A motor's power lead, 5.5 mm over its sheath, and its encoder lead, 4 mm, pass side by side through one slot in a plastic wall, and this part keeps oil mist out round both. The slot is 13.4 mm wide and 7.5 mm high with round ends, the wall is 2.2 mm thick, and from the slot's centre the power lead lies 2.95 mm to one side and the encoder lead 3.7 mm to the other. Clamps inside, 1.1 mm behind the wall, take every pull on the leads; 20,000 seals a year are fitted by hand from outside, before the leads have their plugs.

The clamps hold the leads, so this part only has to seal and stay in its slot. That allows soft NBR, compression moulded in one piece for both leads.

Each hole is 0.2 mm smaller than its sheath: 5.3 and 3.8 mm. About 2.1 mm of rubber is left between them. The neck is as long as the wall is thick, and 0.32 mm oversize all round, so the slot presses it outside as the sheaths press it inside.

A flange 1.5 mm thick stops the seal on the outer face. Inside, a bead 0.8 mm long fits ahead of the clamps. It stands about 0.5 mm over the slot's edge at top and bottom only, so a thumb can still push it through.

CAD program (CadQuery, mm):

```python
"""Cable seal 80. A twin grommet along z, its flange on z = 0. It only seals: the jaws inside it take the cables' loads."""

import cadquery as cq

SEAL_TIGHT, SEAL_BEAD, SEAL_FLANGE = 0.2, 0.8, 1.5  # cable seal
POWER_D = 5.5
SIGNAL_D = 4

# Outlet
cap_rear = 2.2
cable_gap, seal_wall, seal_squeeze = 1.9, 1, 0.32

# In the outlet, the power cable lies on its +x side
span = POWER_D + cable_gap + SIGNAL_D
cables = ((span - POWER_D) / 2, POWER_D), ((SIGNAL_D - span) / 2, SIGNAL_D)
seal_width, seal_height = span + 2 * seal_wall, POWER_D + 2 * seal_wall

tight = 2 * seal_squeeze
seal = (
    cq.Workplane("XY")
    .slot2D(seal_width + 2, seal_height + 2)
    .extrude(SEAL_FLANGE)
    .union(
        cq.Workplane("XY")
        .slot2D(seal_width + tight, seal_height + tight)
        .extrude(-cap_rear)
    )
    .union(
        cq.Workplane("XY", origin=(0, 0, -cap_rear))
        .slot2D(seal_width, seal_height + tight + SEAL_BEAD / 2)
        .extrude(-SEAL_BEAD)
    )
)
for x, d in cables:
    seal = (
        seal.faces(">Z")
        .workplane(origin=(0, 0, 0))
        .pushPoints([(-x, 0)])
        .hole(d - SEAL_TIGHT)
    )

result = seal
```
